A band in two halves clamps a pump's barrel to its motor. One bolt draws the halves together through two cross pins, and each half needs a lug to hold its pin.

- The band's outside is curved to 83.5 mm radius about the pump shaft, with a rounded crown about 10 mm wide.
- The pin is 11.9 mm in diameter and 18 mm long. It lies parallel to the shaft, 91.5 mm from it and 11° from the top, and must be free to turn.
- An M6 socket screw with a 10 mm head runs across the pin to the other pin, 35 mm away. A fitter must reach it with a hexagon key.
- Tightened to 4 N m, the screw pulls with 4 / (0.2 × 0.006) = 3.3 kN.
- There is 24 mm of room on each side of the band's middle plane.
- The plant room gets hosed; no rust.
- Both halves should use the same part: 40,000 a year.

The screw pulls the pin along the band, so a strap looped round the pin can carry the load almost wholly in tension. I form it from 2 mm 304 strip, blanked and bent in press tools, which suits 40,000 a year.

The loop is 12 mm inside, so the pin turns and the screw lines itself up. From the loop the strap runs straight down to the band and meets it at a tangent, so the pull enters the band without a kink. There it follows the curve for 28 mm, narrowed to 10 mm to stay on the crown. The other end is a foot 10 mm long under the pin. Both ends lie on the band, ready for welding.

A slot 10.5 mm wide lets the 10 mm screw head and its key pass, and runs on along the straight part to give the key room. The strap is 18 mm wide, so 3.75 mm remains on each side. With half the pull in each leg, that is 1,670 / (2 × 3.75 × 2) = about 110 MPa.

The lug is symmetrical across its width, so it fits either half.

CAD program (build123d, mm):

```python
"""Clamp lug."""

from math import acos, degrees
from build123d import *

BAND_R = 83.5
LUG_W = 18
LUG_T = 2
LUG_FOOT = 10
TAIL_ANGLE = 19
TAIL_W = 10
TAIL_LEAD = 4
LUG_SLOT, SLOT_L, SLOT_END = 10.5, 22, 55
TRUNNION_D = 12


def strap_lean(eye):
    return degrees(acos((BAND_R - eye / 2) / (BAND_R + LUG_T + eye / 2)))


def strap(eye, width, tail_angle):
    """Its tail and its foot lie on the band, and it loops round a pin whose axis is z."""
    r, band, lean = (eye + LUG_T) / 2, BAND_R + LUG_T / 2, strap_lean(eye)
    with BuildPart() as part:
        with BuildSketch():
            with BuildLine():
                tail = CenterArc((0, -band - r), band, 90 - lean - tail_angle, tail_angle)
                loop = CenterArc((0, 0), r, 90 - lean, 180 + lean)
                Line(tail @ 1, loop @ 0)
                Line(loop @ 1, (LUG_FOOT, -r))
            trace(line_width=LUG_T)
        extrude(amount=width / 2, both=True)
        with Locations(Pos(tail @ 1) * Rot(0, 0, -lean)), Locations((20 - TAIL_LEAD, 0, width / 2), (20 - TAIL_LEAD, 0, -width / 2)):
            Box(40, 20, width - TAIL_W, mode=Mode.SUBTRACT)  # the tail is as wide as the band's crown
    return part.part


with BuildPart() as lug:
    add(strap(TRUNNION_D, LUG_W, TAIL_ANGLE))
    with BuildSketch():  # slot for the bolt and its key
        far = [Vector(SLOT_L, y).rotate(Axis.Z, -strap_lean(TRUNNION_D)) for y in (20, 4)]
        Polygon((0, 0), Vector(-15, 0).rotate(Axis.Z, SLOT_END), (-10, 10), *far, align=None)
    extrude(amount=LUG_SLOT / 2, both=True, mode=Mode.SUBTRACT)

result = lug.part
```
